The front doors of an enclosure are frames with panels in them, and this is their horizontal member, eight to a machine and 96 a year. It spans 627 mm between two stiles, 30 mm square with 8.2 mm slots, which have a 6.6 mm key hole opposite its centre. It has to hold panels of 1.5 or 5 mm in a rubber gasket, above or below, and take M5 fittings such as a lock's armature on its rear face, at places that differ from door to door. In the worst place a keyboard shelf rests on it and loads it with 350 N, spread along its length.

Eight places with different fittings should not become eight parts. A 30 mm slotted profile with a slot on every face solves that: panels lie in the upper or lower slot, and fittings screw to nuts that slide to any place. One length then serves everywhere.

The shelf decides whether 30 mm is enough. The section has about 36,900 mm⁴, and 350 N spread over 627 mm bends it with 27 N m, or 11 MPa.

The bar is aluminium, sawn square to 627 mm and anodised. Both ends are tapped M8 in the core, 22 mm deep. A button screw in each end hooks into the stile's slot and is tightened through the key hole. One central screw alone could let the bar turn, but the panel in its slot holds it straight.

CAD program (FreeCAD, mm):

```python
"""Door rail."""

import FreeCAD as App
import Part
from FreeCAD import Vector

RIGHT = Vector(1, 0, 0)
DOOR = 30  # profile size
SLOT, LIP, WEB, CORE_BORE, PROFILE_R = 8.2, 2.2, 1.6, 6.8, 2
CAVITY = (8.2, 9)  # half width and depth
JOINT_TAP = 22
DOOR_W = 687
DOOR_OPENING = DOOR_W - 2 * DOOR


def drill(shape, out, points, d, depth):
    """Holes into the face that looks toward out."""
    return shape.cut([Part.makeCylinder(d / 2, depth, point, -out) for point in points])


length = DOOR_OPENING
wide, deep = CAVITY
face = DOOR / 2
half = [(SLOT / 2, face), (SLOT / 2, face - LIP), (wide, face - LIP), (wide, wide + WEB), (face - deep - WEB, face - deep)]

bar = Part.makeBox(length, DOOR, DOOR, Vector(0, -face, -face))
bar = bar.makeFillet(PROFILE_R, [e for e in bar.Edges if abs(e.Length - length) < 0.001])

outline = half[::-1] + [(-x, y) for x, y in half]
points = [Vector(0, x, y) for x, y in outline]
slot = Part.Face(Part.makePolygon(points + points[:1])).extrude(RIGHT * length)
for angle in (0, 90, 180, 270):
    bar = bar.cut(slot.rotated(Vector(0, 0, 0), RIGHT, angle))

start, end = Vector(0, 0, 0), Vector(length, 0, 0)
bar = drill(bar, RIGHT, [end], CORE_BORE, length)
bar = drill(bar, -RIGHT, [start], 8, JOINT_TAP)
bar = drill(bar, RIGHT, [end], 8, JOINT_TAP)

result = bar
Part.show(result)
```
